- Gives the underside of a robot's force sensor a standard bolt circle, so that colleges can swap flat tools: four M6 threads on a 50 mm circle.
- All positions are from the tool axis, with 0° at one M6.
- Above: the sensor's plate, 76 across, with four M4 threads, 5.5 deep, on a 32 mm circle at 45°, and a centring recess 20 across and 2 deep.
- Below: a flat tool disc, 4 thick, held by M6 × 12 screws on 1.6 mm washers. A 7.95 mm shank stands 4 above the disc and is to be centred here.
- The disc must lie flat, so nothing may stand out below.
- Worst load: 200 N along the axis and 8 N m of tilt.
- Yearly need: 1,000.

Two screw sets both go in from below, and the thickness follows from them. The M4 heads are sunk 5 mm, so they lie 1 below the face that the disc rests on. Another 3.5 stays under the heads, which makes 8.5. M4 × 8 screws then go 4.5 into the sensor's 5.5. The M6 screws reach 12 − 4 − 1.6 = 6.4 into the adapter, a full diameter, without touching the sensor.

The tilt is light work: at worst 8 N m over the 32 mm between opposite M4 screws puts 250 N on one, and a pull of 200 N adds 50.

On top, a 19.95 pilot, 1.8 high, centres the part on the sensor. An 8 mm bore right through takes the shank. Pilot and bore must share an axis, so the piece is turned from 6061 bar, 63 across, then drilled, milled and anodised.

The part in CadQuery (millimetres):

```python
"""Peg adapter."""

import cadquery as cq

CLEARANCE = {2.5: 2.9, 3: 3.4, 4: 4.5, 5: 5.5, 6: 6.6, 8: 9}
HEAD = {2.5: 4.5, 3: 5.5, 4: 7, 5: 8.5, 6: 10, 8: 13}
LEAD_IN = 0.5
PILOT_PLAY = 0.025
BOSS_R = 31.5
ISO_R = 25
ADAPTER_SCREW_R = 16
SENSOR_PILOT = 10
ADAPTER_T = 8.5
ADAPTER_SINK = 5
PEG_SHANK = 8

piece = (
    cq.Workplane("XY")
    .circle(BOSS_R)
    .extrude(ADAPTER_T)
    .edges("%CIRCLE")
    .chamfer(LEAD_IN)
    .faces(">Z")
    .workplane()
    .circle(SENSOR_PILOT - PILOT_PLAY)
    .extrude(1.8)
    .faces(">Z")
    .edges()
    .chamfer(LEAD_IN)
    .faces(">Z")
    .workplane()
    .hole(PEG_SHANK)
)

piece = (
    piece.faces("<Z")
    .workplane(origin=(0, 0, 0))
    .polarArray(ADAPTER_SCREW_R, 45, 360, 4)
    .cboreHole(CLEARANCE[4], HEAD[4] + 1, ADAPTER_SINK)
    .faces("<Z")
    .workplane(origin=(0, 0, 0))
    .polarArray(ISO_R, 0, 360, 4)
    .hole(6)  # M6
)

result = piece
```
